Please design the piece that passes a robot arm's swing from its shoulder servo to the arm's first bracket, and rests in a bearing on the way.

Measure along the shoulder's axis from the chest plate's outer face, outward positive:

- −7 mm: the servo's horn, 42 mm across, with a 22 mm pilot 2 mm high and eight M3 threads on a 34 mm circle.
- −6.6 to +0.4 mm: a thin-section ball bearing, 40 × 52 × 7 mm, fixed in the chest plate. Its inner ring ends at about 44 mm diameter.
- +2 mm: the bracket's face, with a 22 mm hole and eight clearance holes on the same circle.

The arm weighs 4.2 kg, which tilts the joint with about 8 N m when it is held straight out sideways. This drive peaks at 50.6 N m, and the next one can tilt the joint with as much. The bearing must not be squeezed endways by length errors. We build four a year.

Everything here is concentric, so it is a turned part, in 6061-T6. It fills the 9 mm between horn and bracket, and the bracket's long screws clamp it there through eight 3.4 mm holes.

A recess of 22 mm, 3 mm deep, drops over the horn's pilot with 1 mm to spare at its bottom. On the other end a 22 mm pilot, 2 mm high, centres the bracket. Both connections thus locate on diameters and not on screws.

The spigot is 39.988 mm, so it slides in the bearing's inner ring. Its 43 mm shoulder is only 1.2 mm thick and stops 0.4 mm short of that ring. The horn, wider than the bearing's bore, stands 0.4 mm off at the other end. The hub can float by that much each way, and length errors do not load the balls. A 14 mm hole through the middle takes out weight.

CAD program (FreeCAD, mm):

```python
"""Turntable hub. z = 0 is the bracket's face, 2 mm outside the chest plate's, and z points inward, to the horn. The bracket is called bridge below."""

import math
import FreeCAD as App
import Part
from FreeCAD import Vector

CLEAR = {3: 3.4, 4: 4.5, 5: 5.5, 6: 6.6}
LARGE_CIRCLE = 34
LARGE_SCREWS = 8
LARGE_PILOT = 22
PILOT_H = 2
PILOT_PLAY = 0.03
THIN_SECTION_BEARING_D = 40  # bore
THIN_SECTION_BEARING_B = 7  # width
LEAD_IN = 0.5
STUB_PLAY = 0.012
TABLE_BORE = THIN_SECTION_BEARING_D
TABLE_W = THIN_SECTION_BEARING_B
TABLE_GAP = 2
TABLE_SHOULDER = 43
TABLE_WAY = 14
TABLE_FLOAT = 0.4
Z = Vector(0, 0, 1)


def polar(r, degrees):
    return r * math.cos(math.radians(degrees)), r * math.sin(math.radians(degrees))


def horn_circle(z=0):
    return [Vector(*polar(LARGE_CIRCLE / 2, 360 * k / LARGE_SCREWS), z) for k in range(LARGE_SCREWS)]


def turned(*corners):
    """Revolves an outline in (radius, z)."""
    points = [Vector(r, 0, z) for r, z in corners]
    face = Part.Face(Part.makePolygon(points + points[:1]))
    return face.revolve(Vector(0, 0, 0), Z, 360)


def bore(shape, spots, out, d, depth):
    """Holes into the face that looks toward out."""
    return shape.cut([Part.makeCylinder(d / 2, depth, spot, -out) for spot in spots])


def pilot_profile(rim):
    """From a hub's rim to the end of the pilot behind it."""
    pilot = (LARGE_PILOT - PILOT_PLAY) / 2
    return [(rim, 0), (pilot, 0), (pilot, LEAD_IN - PILOT_H), (pilot - LEAD_IN, -PILOT_H)]


def hub_body(front, back, way):
    return turned((way / 2, back[-1][1]), *back[::-1], *front, (way / 2, front[-1][1]))


def turntable_profiles():
    """The spigot for the bearing, toward the horn, and the pilot for the driven bridge, each from the shoulder to its end."""
    rim, spigot, shoulder, top = TABLE_SHOULDER / 2, (TABLE_BORE - STUB_PLAY) / 2, TABLE_GAP - 2 * TABLE_FLOAT, TABLE_GAP + TABLE_W
    return [(rim, shoulder), (spigot, shoulder), (spigot, top - LEAD_IN), (spigot - LEAD_IN, top)], pilot_profile(rim)


top = TABLE_GAP + TABLE_W
hub = hub_body(*turntable_profiles(), TABLE_WAY)
hub = bore(hub, [Vector(0, 0, top)], Z, LARGE_PILOT, PILOT_H + 1)
hub = bore(hub, horn_circle(z=top), Z, CLEAR[3], top)

result = hub
Part.show(result)
```
